- Purpose: outer skin of a robot's bumper, and at the same time one electrical contact of its safety edge.
- Datum: centre of the bumper's round nose, at its lower edge, 22 above the floor.
- Foam inside it has its outer face at radius 263.2, and runs straight back on both sides.
- Fixing on each side: two M6 screws, 183 behind the centre, 15 and 65 up.
- Cable receptacles for tabs of 9.5 x 1.2 push on from behind at each end, centred 34 up. The other contact has its own at 54.
- An arm swings across 83 above the datum.
- In a collision the nose gives way by up to 74 under 640 N, and must spring back.
- Scuffed by pallets and walls; dry indoor floors. The inner face must conduct. 200 a year.

It must spring, conduct and stay bare, since pallets and walls would soon scuff off paint or plating. Stainless spring strip 301 does all three.

The thickness follows from the receptacles: 1.2 mm, so the tabs are cut from the band itself and no terminal has to be welded on. Each tab is 12 long and 9.5 wide, with a 2 mm detent hole. If a wall pressed the round nose quite flat, the bending stress would change by 193,000 x 0.6 / 264 = 439 MPa. A narrow post is worse, as it bends the nose past flat. Of the 640 N this band takes about 296 N and the other contact the rest, so the moment at the nose is 0.21 x 296 x 264 = 16,410 N mm, and the stress 16,410 / (80 x 1.2² / 6) = 855 MPa. Full-hard 301 yields at 965 MPa or more, only 13% above that, so the strip must be ordered full hard; half-hard, at 760 MPa, would keep a dent. The stresses that rolling leaves eat into this margin, so a first band must be pressed in by 74 mm and spring back before the rest are made.

The band is 80 mm high, 3 mm under the swinging arm. It is laser-cut as one strip about 1.25 m long with its tabs, brushed while flat, then rolled to a radius of 264.4 with straight sides 198 mm long. Each end has two 6.6 mm holes for the screws.

The model, in build123d:

```python
"""Outer band."""

from build123d import *

UP = (0, 0, 1)
SIDES = (-1, 1)
CLEAR = {3: 3.4, 4: 4.5, 5: 5.5, 6: 6.6, 8: 9, 10: 11, 12: 13}  # ISO 273
SKIRT_HALF = 244
BUMPER_X = 520
BUMPER_END = 322
BUMPER_H = 80
BAND_T = 1.2
FOAM_T = 15
BUMPER_PAD_L = 30
BUMPER_PAD_T = 3
INNER_BAND_R = SKIRT_HALF + BUMPER_PAD_T + BAND_T
BUMPER_R = INNER_BAND_R + FOAM_T + BAND_T
BUMPER_SCREW_X, BUMPER_SCREW_ZS = BUMPER_END + BUMPER_PAD_L / 2, (15, 65)
TAB_L = 12
TAB_W = 9.5
OUTER_TAB_Z = 34


def at(point, way=UP, across=None):
    """The place at point whose z axis looks along way, and its x axis along across."""
    return Location(Plane(origin=point, x_dir=across, z_dir=way))


def block(xs, ys, zs, mode=Mode.ADD):
    with Locations((min(xs), min(ys), min(zs))):
        Box(abs(xs[1] - xs[0]), abs(ys[1] - ys[0]), abs(zs[1] - zs[0]), align=Align.MIN, mode=mode)


def holes(d, depth, points, way=UP, sink=0):
    """Holes that go in at points on a face that looks along way, countersunk to the diameter sink."""
    with Locations(*[at(p, way) for p in points]):
        Cylinder(d / 2, depth, align=(Align.CENTER, Align.CENTER, Align.MAX), mode=Mode.SUBTRACT)
        if sink:
            Cone(0, sink / 2, sink / 2, align=(Align.CENTER, Align.CENTER, Align.MAX), mode=Mode.SUBTRACT)


def nose(rear, centre, half):
    """A plan with straight sides and a round nose."""
    with BuildSketch() as outline:
        with BuildLine():
            Polyline((centre, half), (rear, half), (rear, -half), (centre, -half))
            CenterArc((centre, 0), half, -90, 180)
        make_face()
    return outline.sketch


def hoop(end, centre, outer, thick):
    return nose(end, centre, outer) - nose(end - 1, centre, outer - thick)


outer = BUMPER_R
hole = CLEAR[6]
tab_z = OUTER_TAB_Z

end = BUMPER_END - BUMPER_X
with BuildPart() as steel:
    extrude(hoop(end, 0, outer, BAND_T), amount=BUMPER_H)
    for s in SIDES:
        block((end - TAB_L, end), (s * outer, s * (outer - BAND_T)), (tab_z - TAB_W / 2, tab_z + TAB_W / 2))
        holes(2, BAND_T, [(end - TAB_L + 5.5, s * outer, tab_z)], (0, s, 0))
        holes(hole, BAND_T, [(BUMPER_SCREW_X - BUMPER_X, s * outer, z) for z in BUMPER_SCREW_ZS], (0, s, 0))

result = steel.part
```
